A levelling rod links a robot's turret to the bell crank at its elbow over 1,115 mm between pins, and pushes or pulls with up to 17 kN. Each pin carries a tapered roller pair, 30 × 55 × 38 mm (30 over the cups), a 38 × 50 × 7 seal next to its lug, and a cap with four M5 screws on a 69 mm circle; the lugs' faces lie 27 mm from the rod's mid-plane, the lower one on one side and the upper one on the other. With the arm 45° back, the crank's hub with its cap, up to 126 mm across, comes to 71 mm in front of the line between the pins, 389 mm from the upper one, and reaches 7 mm past the rod's mid-plane.

A straight rod fails on the last point. At 70 mm wide, its edge would lie 36 mm from the hub's axis, and the hub's radius is 63. The rod therefore bows 98 mm away from the hub. With the bend's rounding about 88 mm of that is left beside the hub, which gives some 60 mm of clearance.

The bow turns the pull into bending: 17 kN × 98 mm on about 24,000 mm³ is 69 MPa, and tension adds 9. Ductile iron, with a yield near 250, carries that, and sand casting gives the curve and the eyes in one piece.

The shank is 36 mm thick with pockets 7 mm deep on both faces, so the iron stays at the edges, where bending needs it. Two cross ribs interrupt the pockets, each with a 6.6 mm hole. The eyes are 50 mm wide. Their bearing seats open to opposite sides, because the lugs do.

The part in CadQuery (millimetres):

```python
"""Rear rod."""

import math
import cadquery as cq

LOWER = 1115
DRAFT = 1.5
LEAD = 0.5
PITCH = {3: 0.5, 4: 0.7, 5: 0.8, 6: 1, 8: 1.25, 10: 1.5, 12: 1.75, 16: 2}
TAP_DRILL = {3: 2.5, 4: 3.3, 5: 4.2, 6: 5, 8: 6.8, 10: 8.5, 12: 10.2, 16: 14}
CLEAR = {3: 3.4, 4: 4.5, 5: 5.5, 6: 6.6, 8: 9, 10: 11, 12: 13.5, 16: 17.5, 20: 22}


def polar(r, angle, about=(0, 0)):
    return (about[0] + r * math.cos(math.radians(angle)), about[1] + r * math.sin(math.radians(angle)))


def circle_of(count, diameter, start=0, about=(0, 0)):
    return [polar(diameter / 2, start + 360 * k / count, about) for k in range(count)]


EYE = 86
EYE_GAP = 2
EYE_WIDTH = 50
ROD_PAIR = (30, 55, 38)
ROD_SEAL = (38, 50, 7)
ROD_PAIR_AT = 10
ROD_CAGE = (52, 4)
CAP_SCREW = 5
CAP_SCREWS = circle_of(4, 69, 45)

WIDTH = 70
THICK = 36
KNEE = 390
BOW = 98
BEND = 1300
PANELS = (0.05, 0.35, 0.65, 0.95)

# the centre line: straight, bend, short straight, bend, straight
SLOPE = math.degrees(math.atan2(BOW, KNEE))
TANGENT = BEND * math.tan(math.radians(SLOPE / 2))
STRAIGHT = math.hypot(KNEE, BOW) - TANGENT
ARC = BEND * math.radians(SLOPE)
RUN = 2 * (STRAIGHT + ARC) + LOWER - 2 * (KNEE + TANGENT)
KNOTS = (STRAIGHT, STRAIGHT + ARC, RUN - STRAIGHT - ARC, RUN - STRAIGHT)


def turned(points):
    """A body of revolution about z through (radius, z)."""
    return cq.Workplane("XZ").polyline(points).close().revolve(360, (0, 0), (0, 1))


def drafted(sketch, height, edge, draft=DRAFT):
    """Half a cast block: the sketch is drawn up with draft; its far edges are rounded."""
    return sketch.extrude(height, taper=draft).faces(">Z").edges().fillet(min(edge, 0.7 * height))


def tapped(size, depth):
    """A blind thread, down from z = 0, and the tap drill's hole under it."""
    core, end = TAP_DRILL[size] / 2, depth + 2 * PITCH[size]
    return turned([(0, 0), (size / 2, 0), (size / 2, -depth), (core, -depth), (core, -end), (0, -end - 0.6 * core)])


def rod_line(s):
    """The point at length s along the rod's bowed centre line."""
    if s > RUN / 2:
        x, y = rod_line(RUN - s)
        return (LOWER - x, y)
    if s <= STRAIGHT:
        return polar(s, SLOPE)
    if s < STRAIGHT + ARC:
        turn = math.degrees((s - STRAIGHT) / BEND)
        return polar(BEND, 90 + SLOPE - turn, (KNEE + TANGENT, BOW - BEND))
    return (KNEE + TANGENT + s - STRAIGHT - ARC, BOW)


def strip(start, end, width):
    """A round-ended strip along the centre line, between two lengths."""
    stops = [start, *[k for k in KNOTS if start < k < end], end]
    line = cq.Workplane("XY").moveTo(*rod_line(start))
    for a, b in zip(stops, stops[1:]):
        middle = (a + b) / 2
        if KNOTS[0] < middle < KNOTS[1] or KNOTS[2] < middle < KNOTS[3]:
            line = line.threePointArc(rod_line(middle), rod_line(b))
        else:
            line = line.lineTo(*rod_line(b))
    return line.wire().offset2D(width / 2)


def rod_ribs():
    """The middle of each cross rib."""
    return [tuple(round(c) for c in rod_line(share * RUN)) for share in PANELS[1:-1]]


def rod_outside():
    panel = WIDTH - 22
    gap = (panel / 2 + 10) / LOWER
    upper = drafted(strip(0, RUN, WIDTH), THICK / 2, 6)
    body = upper.union(upper.mirror("XY"))
    for x in (0, LOWER):
        eye = cq.Workplane("XY").center(x, 0).circle((EYE + 1) / 2).extrude(EYE_WIDTH / 2, taper=DRAFT)
        body = body.union(eye).union(eye.mirror("XY"))
    for start, end in zip(PANELS, PANELS[1:]):
        pocket = drafted(strip((start + gap) * RUN, (end - gap) * RUN, panel), THICK / 2 - 10, 4, 8)
        pocket = pocket.translate((0, 0, -THICK / 2 - 1))
        body = body.cut(pocket).cut(pocket.mirror("XY"))
    return body


half = EYE_WIDTH / 2

# the bore of an eye, its mouth up: cup seat, room for the cage, and seal seat
cup, cage, seal = ROD_PAIR[1] / 2, ROD_CAGE[0] / 2, ROD_SEAL[1] / 2
cones = ROD_PAIR_AT - EYE_GAP - half
shoulder = cones + ROD_CAGE[1]
fittings = turned([
    (0, half),
    (cup + LEAD, half),
    (cup, half - LEAD),
    (cup, shoulder),
    (cage, shoulder),
    (cage, cones),
    (seal, cones),
    (seal, -half + LEAD),
    (seal + LEAD, -half),
    (0, -half),
])
thread = tapped(CAP_SCREW, 12)
for u, v in CAP_SCREWS:
    fittings = fittings.union(thread.translate((u, v, half)))

ribs = cq.Workplane("XY", origin=(0, 0, -half)).pushPoints(rod_ribs()).circle(CLEAR[6] / 2).extrude(EYE_WIDTH)

result = (
    rod_outside()
    .cut(fittings)
    .cut(fittings.rotate((0, 0, 0), (1, 0, 0), 180).translate((LOWER, 0, 0)))
    .cut(ribs)
)
```
